Inside a 3-to-1 solar branch lead, a live copper splice needs a rigid insulating body that also ties the four cables together. A soft outer body is moulded over it afterwards.
- All positions are from the point where the cable axes meet. Trunk at 0°; branches at 135°, 180° and 225°.
- Splice sleeve: 8 mm wide, 5.2 high, corners R2, from 1.5 mm on the branch side to 6.5 mm on the trunk side.
- Jackets, 6.1 mm across, start 8 mm out on the trunk and 16 mm on the branches.
- Bare conductors run from the sleeve to the jackets. In the sleeve they lie side by side, each pressed to 1.6 mm wide and 3.4 high. The trunk's leaves at the trunk end, 0.8 mm off centre towards the 135° branch. The others leave at the branch end: the 180° one 0.8 mm off centre the other way, the outer two 2.4 mm off, each on its own side. From 8 mm out all are round, 2.75 mm across taken as solid copper.
- The outer body's legs are 13.5 mm across at the centre, 13.2 at 12 mm out on the trunk and 10.5 at their mouths, 28 mm out on the trunk and 36 on the branches. The last stretch of cable before each mouth should be held by soft material only.
- The sleeve must not drift while this part is made, nor this part while the outer body is.
- 1000 V DC, up to 85 °C air, 50 N on any cable. 400,000 a year.

Drift is the main problem, since plastic entering at pressure pushes the sleeve about. Eight mould pins, four from each side on a 5 mm square pitch, hold it. They leave 1.5 mm holes down to copper, which the outer body fills.

The material is PBT-GF30 V0, injection moulded over the splice: stiff, flame-retardant, and it shrinks onto the jackets. The legs taper from 10.8 to 9.0 mm and stop 7 mm short of the outer mouths, so each grips 13 mm of jacket. That leaves 1.45 mm of wall at the leg ends and about 1.2 at the sleeve's corners, with the outer body adding more.

For the next shot, eight pips stand on the legs 12 mm out. They reach 6.2 mm from the mid-plane, about 0.4 short of the outer surface, so this body can sink no further than that to one side.

The part in build123d (millimetres):

```python
"""Inner mould. The first shot: it insulates the splice and shrinks onto the four jackets."""

from math import pi, radians, tan
from build123d import *

DRAFT = 0.55
CABLE_D = 6.1
CORE_D = 2.75  # the copper of 84 strands of 0.3 as one solid; loose they are 3.2 across
CRIMPED_D = 2.5  # every crimp takes 17% off the copper's section
LEG_END_R = 0.6
TRUNK_L = 28
BRANCH_L = 36
FORK = 45
LEG_TAPER_L, LEG_KNEE_R, LEG_SLIM = 16, 30, 0.3  # a leg slims a little as far as its knee, and tapers from there
LEGS = [(0, TRUNK_L), (180 - FORK, BRANCH_L), (180, BRANCH_L), (180 + FORK, BRANCH_L)]
MOUTHS = [Rot(Z=angle) * Pos(X=length) for angle, length in LEGS]
CROWN = 0.05
INNER_ROOT_D, INNER_END_D, INNER_SHORT, BURIED_L = 10.8, 9, 7, 20
PIP_D, PIP_AT, PIP_TOP, PIP_DRAFT = 1.6, 12, 6.2, 10
SPLICE_W, SPLICE_H, SPLICE_R, SPLICE_FROM, SPLICE_L = 8, 5.2, 2, -1.5, 8  # as crimped
SHARE_W = 1.6  # the four conductors are pressed oval side by side
SHARE_H = SHARE_W + pi / 4 * (CRIMPED_D**2 - SHARE_W**2) / SHARE_W
ROUND_FROM = TRUNK_L - BURIED_L
STEADY_D, STEADY_PITCH = 1.5, 5
SPLICE = Plane.YZ.offset(SPLICE_FROM).location


def turned(points, mode=Mode.ADD):
    """Revolves an outline about z in the part being built; a point is (diameter, z) or (diameter, z, corner radius)."""
    outline = Face(Wire.make_polygon([(d / 2, z) for d, z, *_ in points]))
    for d, z, radius in (p for p in points if len(p) == 3):
        outline = outline.fillet_2d(radius, outline.vertices().sort_by_distance((d / 2, z))[:1])
    revolve(Plane.XZ * outline, Axis.Z, mode=mode)


def conductor(leg, y):
    """Pressed oval at y in the splice sleeve, and round along its leg as far as the jacket."""
    angle, length = leg
    round_l = length - BURIED_L - ROUND_FROM
    with BuildPart() as core:
        with BuildSketch(Plane(SPLICE)) as flat:
            with Locations((y, 0)):
                SlotOverall(SHARE_H, SHARE_W, rotation=90)
        extrude(amount=SPLICE_L)
        with BuildSketch(Plane(Rot(Z=angle) * Plane.YZ.offset(ROUND_FROM).location)) as free:
            Circle(CORE_D / 2)
        if round_l:
            extrude(amount=round_l)
        loft([Pos(X=0 if angle else SPLICE_L) * flat.sketch, free.sketch])
    return core.part


def make_trunk_conductor():
    return conductor(LEGS[0], SHARE_W / 2)


def make_side_conductor():
    return conductor(LEGS[1], 1.5 * SHARE_W)


def make_middle_conductor():
    return conductor(LEGS[2], -SHARE_W / 2)


def splice_outside():
    with BuildPart() as outside:
        with BuildSketch():
            RectangleRounded(SPLICE_W, SPLICE_H, SPLICE_R)
        extrude(amount=SPLICE_L)
    return outside.part


def cable_rooms(beyond=0):
    """The room that the four jackets take in a junction, and so far beyond its mouths."""
    with BuildPart() as rooms:
        with BuildSketch(*[Plane(mouth * Rot(Y=90)).offset(-BURIED_L) for mouth in MOUTHS]):
            Circle(CABLE_D / 2)
        extrude(amount=BURIED_L + beyond)
    return rooms.part


def splice_room():
    with BuildPart() as room:
        add(SPLICE * splice_outside())
        add([make_trunk_conductor(), make_middle_conductor(), make_side_conductor(), Rot(X=180) * make_side_conductor()])
    return room.part


def fork(root_d, end_d, short=0):
    """Four tapered legs that meet in a ball."""
    with BuildPart() as legs:
        Sphere(root_d / 2 + CROWN)
        for angle, length in LEGS:
            with BuildPart(mode=Mode.PRIVATE) as leg:
                turned([(0, 0), (root_d, 0), (root_d - LEG_SLIM, length - LEG_TAPER_L, LEG_KNEE_R),
                        (end_d, length - short, LEG_END_R), (0, length - short)])
            add(Rot(Z=angle) * Plane.YZ.location * leg.part)
    return legs.part


def inner_outside():
    """Eight steady pins hold the sleeve in the first mould; the second shot keys into their holes.
    Eight pips keep the first shot off the walls of the second mould."""
    with BuildPart() as steadies:
        with BuildSketch():
            with Locations((SPLICE_FROM + SPLICE_L / 2, 0)), GridLocations(STEADY_PITCH, STEADY_PITCH, 2, 2):
                Circle(STEADY_D / 2)
        extrude(amount=INNER_ROOT_D, both=True, taper=-DRAFT)
        add(SPLICE * splice_outside(), mode=Mode.SUBTRACT)
    with BuildPart() as outside:
        with BuildSketch():
            with Locations(*[Rot(Z=angle) * Pos(X=PIP_AT) for angle, _ in LEGS]):
                Circle(PIP_D / 2 + PIP_TOP * tan(radians(PIP_DRAFT)))
        extrude(amount=PIP_TOP, both=True, taper=PIP_DRAFT)
        add(fork(INNER_ROOT_D, INNER_END_D, INNER_SHORT))
        add(steadies.part, mode=Mode.SUBTRACT)
    return outside.part


with BuildPart() as inner:
    add(inner_outside())
    add(cable_rooms(), mode=Mode.SUBTRACT)
    add(splice_room(), mode=Mode.SUBTRACT)

result = inner.part
```
